Please design the left-hand grip bar for the tiller head of a cart tug. The operator leads the tug by it, and his hand needs protection from racking.

Two cross sleeves in the head hold it, bored 22.6 mm and 142 mm apart, one in front of the other. They end 36.75 mm from the head's centre plane. A mirrored bar enters from the right. In each sleeve an M5 set screw comes in 9 mm left of the centre plane, tilted 50° from upright towards the other sleeve. It should lock the bar against pulling out and turning.

On the front leg a thumbwheel bored 22.8 mm turns, with a hub from 39 to 64 mm out. Next outward comes a rubber grip for a 22 mm bar, 95 mm long. Stay within 300 mm of the centre plane. One bar may get a person's whole weight, 800 N. We make 150 a year.

A closed loop protects the hand and leaves no bar end to hook on racking. Both of its ends sit in the head, so two sleeves share the load.

The grip and sleeves set the outside at 22 mm. With a 2 mm wall the tube's section modulus is 577 mm³. If the front leg alone carried 800 N at the grip's middle, 83 mm from the sleeve, it would see 115 MPa, about half of what S235 yields at.

The front leg runs straight through the thumbwheel, then turns slightly back and down for the wrist. The two outer bends bring the loop back to the rear sleeve. All four bends have a 44 mm centreline radius, so one bending tool makes them. The loop reaches 218 mm from the centre plane.

Each end stops 2 mm short of that plane, clear of the right-hand bar. A 5.5 mm hole through the near wall lets the set screw act as a pin and press on the far wall.

CAD program (FreeCAD, mm):

```python
"""Left handle."""

import math
import FreeCAD as App
import Part
from FreeCAD import Vector

GRIP_S = 142
HANDLE_D = 22
HANDLE_WALL = 2
HANDLE_R = 44
SLEEVE_SCREW = 9
SLEEVE_TILT = 50
HANDLE_SCREW = (5, 25)
HANDLE_PATH = [(GRIP_S, 2, 0), (GRIP_S, 69, 0), (112, 213, -27), (-4, 196, -24), (0, 62, 0), (0, 2, 0)]  # s, x, h


def sin(a):
    return math.sin(math.radians(a))


def cos(a):
    return math.cos(math.radians(a))


def rounded_path(points, r):
    """Straights between the points, joined by bends of radius r."""
    ps = [Vector(*p) for p in points]
    edges = []
    start = ps[0]
    for a, b, c in zip(ps, ps[1:], ps[2:]):
        come, go = (b - a).normalize(), (c - b).normalize()
        half = come.getAngle(go) / 2
        back = r * math.tan(half)
        middle = b + (go - come).normalize() * (r / math.cos(half) - r)
        edges.append(Part.LineSegment(start, b - come * back).toShape())
        edges.append(Part.Arc(b - come * back, middle, b + go * back).toShape())
        start = b + go * back
    edges.append(Part.LineSegment(start, ps[-1]).toShape())
    return Part.Wire(edges)


def rod(path, start, d):
    """Solid round rod of diameter d along the path, which sets off along y."""
    profile = Part.Wire([Part.makeCircle(d / 2, start, Vector(0, -1, 0))])
    return path.makePipeShell([profile], True, False)


SLEEVE_WAYS = [(s, (lean * sin(SLEEVE_TILT), 0, cos(SLEEVE_TILT))) for s, lean in ((GRIP_S, -1), (0, 1))]  # each sleeve's place, and the side that its screws come from
hand = 1

path = [(s, hand * x, h) for s, x, h in HANDLE_PATH]
wire = rounded_path(path, HANDLE_R)
start = Vector(*path[0])
loop = rod(wire, start, HANDLE_D).cut(rod(wire, start, HANDLE_D - 2 * HANDLE_WALL))
for s, out in SLEEVE_WAYS:
    loop = loop.cut(Part.makeCylinder((HANDLE_SCREW[0] + 0.5) / 2, HANDLE_D, Vector(s, hand * SLEEVE_SCREW, 0), Vector(*out)))

result = loop
Part.show(result)
```
